Each cable holder on a server's cable arm needs a lid that a technician can open with one finger. 700,000 a year.

Use the holder's mounting face as x = 0 and the mid-height of the arm's web, on which it hangs, as y = 0. The hinge is a 3 mm pin at x = 3, y = 38.5, fast in your part; the holder's knuckle there is 10 mm wide and 3.5 mm in radius. The holder is 21 mm wide and open on top. Its back is 3 mm thick and ends at y = 34.4 on both sides of the knuckle.

Its outer wall runs from x = 30.7 to 33.2 and ends at y = 39.3. On the outside it has a bead that stands out to x = 35.3, with its underside at y = 36.6. The wall is springy: pressed inward it should free the lid, but it must not be pushed in much beyond 2.5 mm.

The lid must open at least 90°. Stay below y = 47. It sits in 60 °C exhaust air and must be V-0 and easy to see.

Visibility and a snap catch point to a blue moulding in PC-ABS V-0. It is drawn along the hinge pin, and one slide lifts out of the window and the finger recess.

The lid is a plate 2.7 mm thick over its outer half, its top no higher than y = 42.7. A window 10.4 mm wide runs back to x = 13 and leaves an ear on each side of the knuckle. The ears have 3.1 mm holes for the pin.

At the front a lip turns down outside the bead. Its barb reaches in to x = 33.5, just under the bead, an overlap of 1.8 mm. Below the barb a 9° ramp spreads the parts when the lid is pushed shut. The lip flares out to x = 40.5 to give a finger its hold, and cheeks 1.5 mm thick close its ends.

Under the plate a short rib stands 2.6 mm behind the wall. The wall can move the 1.8 mm that frees the barb, and then soon meets the rib.

CAD program (CadQuery, mm):

```python
"""Lid."""

from math import cos, radians, sin, tan
import cadquery as cq

PLAY = 0.2
BASKET_W = 21
WALL = 2.5
DRAFT = 0.6
BACK_TOP = 34.4
FRONT_X = 30.7
BEAD, BEAD_Y = 2.1, 36.6  # the lid's barb snaps under this bead
HINGE = (3, 38.5)
KNUCKLE_W = 10
LID_PIN_D = 3
EAR_R, LID_Y, LID_T, LID_STEP, LID_WINDOW, LID_GUSSET = 3.7, 40, 2.2, (17, 0.5), 13, 20
LIP_X, LIP_Y, CATCH, RAMP, CHEEK_T = 40.5, 31.2, 1.8, 9, 1.5
STOP_RIB, STOP_RIB_W, STOP_RIB_GAP = (1.6, 2.2), 10, 2.6  # under the lid: it ends the travel of the basket's wall


def polar(r, angle, about=(0, 0)):
    return about[0] + r * cos(radians(angle)), about[1] + r * sin(radians(angle))


FRONT_OUT = FRONT_X + WALL


def inset(points, distance):
    """The corners of a counterclockwise polygon, with every side moved inward."""
    corners = [cq.Vector(x, y, 0) for x, y in points]
    moved = []
    for i, corner in enumerate(corners):
        before, after = corners[i - 1], corners[(i + 1) % len(corners)]
        m = cq.Vector(0, 0, 1).cross((corner - before).normalized())
        n = cq.Vector(0, 0, 1).cross((after - corner).normalized())
        p = corner + (m + n) * (distance / (1 + m.dot(n)))
        moved.append((p.x, p.y))
    return moved


def drafted(points, width):
    """A moulded section, thickest in the parting plane at its middle."""
    return (
        cq.Workplane("XY")
        .polyline(points).close()
        .workplane(offset=width / 2)
        .polyline(inset(points, width / 2 * tan(radians(DRAFT)))).close()
        .loft(ruled=True)
        .mirror("XY", union=True)
    )


LID_TOP, LIP_IN = LID_Y + LID_T + LID_STEP[1], FRONT_OUT + BEAD + 0.3
LID_GAP = KNUCKLE_W + 2 * PLAY

barb, face = FRONT_OUT + BEAD - CATCH, LIP_IN + LID_T - 0.4
ramp = polar(BEAD_Y - LIP_Y - 1, RAMP - 90, (barb, BEAD_Y - 0.1))
flap = drafted(
    [(HINGE[0], LID_Y + LID_T - 0.1), (HINGE[0], LID_Y - LID_T), (LID_GUSSET, LID_Y), (LIP_IN - 1, LID_Y), (LIP_IN, LID_Y - 1), (LIP_IN, BEAD_Y - 0.1),
     (barb, BEAD_Y - 0.1), ramp, (ramp[0] + 0.6, LIP_Y), (LIP_X, LIP_Y), (LIP_X, LIP_Y + 1.5), (face + 0.3, LIP_Y + 4), (face, LID_Y + 0.5),
     (LIP_IN - 0.5, LID_TOP), (LID_STEP[0] + 1, LID_TOP), (LID_STEP[0], LID_Y + LID_T - 0.1)],
    BASKET_W,
)
ear = (
    cq.Workplane("XY")
    .center(*HINGE)
    .circle(EAR_R)
    .extrude(BASKET_W / 2, taper=DRAFT)
    .mirror("XY", union=True)
)
rib_x = FRONT_X - STOP_RIB_GAP
rib = drafted(
    [(rib_x - STOP_RIB[0], LID_Y - STOP_RIB[1]), (rib_x, LID_Y - STOP_RIB[1]),
     (rib_x, LID_Y + STOP_RIB[1]), (rib_x - STOP_RIB[0], LID_Y + STOP_RIB[1])],
    STOP_RIB_W,
)

# cheeks of the finger lip
cheeks = (
    cq.Workplane("XY", origin=(0, 0, BASKET_W / 2 - CHEEK_T))
    .moveTo(LIP_IN - 0.5, LID_TOP - 0.3)
    .threePointArc((LIP_X - 1.6, LID_Y - 1), (LIP_X - 0.3, LIP_Y + 1))
    .lineTo(face - 0.5, LIP_Y + 3)
    .lineTo(face - 1, LID_Y)
    .close()
    .extrude(CHEEK_T)
    .mirror("XY", union=True)
)

outline = (
    cq.Workplane("XY")
    .box(4 * LIP_X, LIP_X, BASKET_W + 0.2, centered=(True, False, True))
    .edges("|X").fillet(3.5)
    .translate((0, LIP_Y, 0))
)

window_h = 2 * (EAR_R + 1)
window_draft = 2 * window_h * tan(radians(DRAFT))
window = (
    cq.Workplane("XZ", origin=(0, BACK_TOP, 0))
    .rect(2 * LID_WINDOW, LID_GAP)
    .workplane(offset=-window_h)
    .rect(2 * LID_WINDOW + window_draft, LID_GAP + window_draft)
    .loft(ruled=True)
)

pin = cq.Workplane("XY").center(*HINGE).circle((LID_PIN_D + 0.1) / 2).extrude(BASKET_W, both=True)

lid = flap.union(ear).union(rib).union(cheeks).intersect(outline).cut(window).cut(pin)

result = lid
```
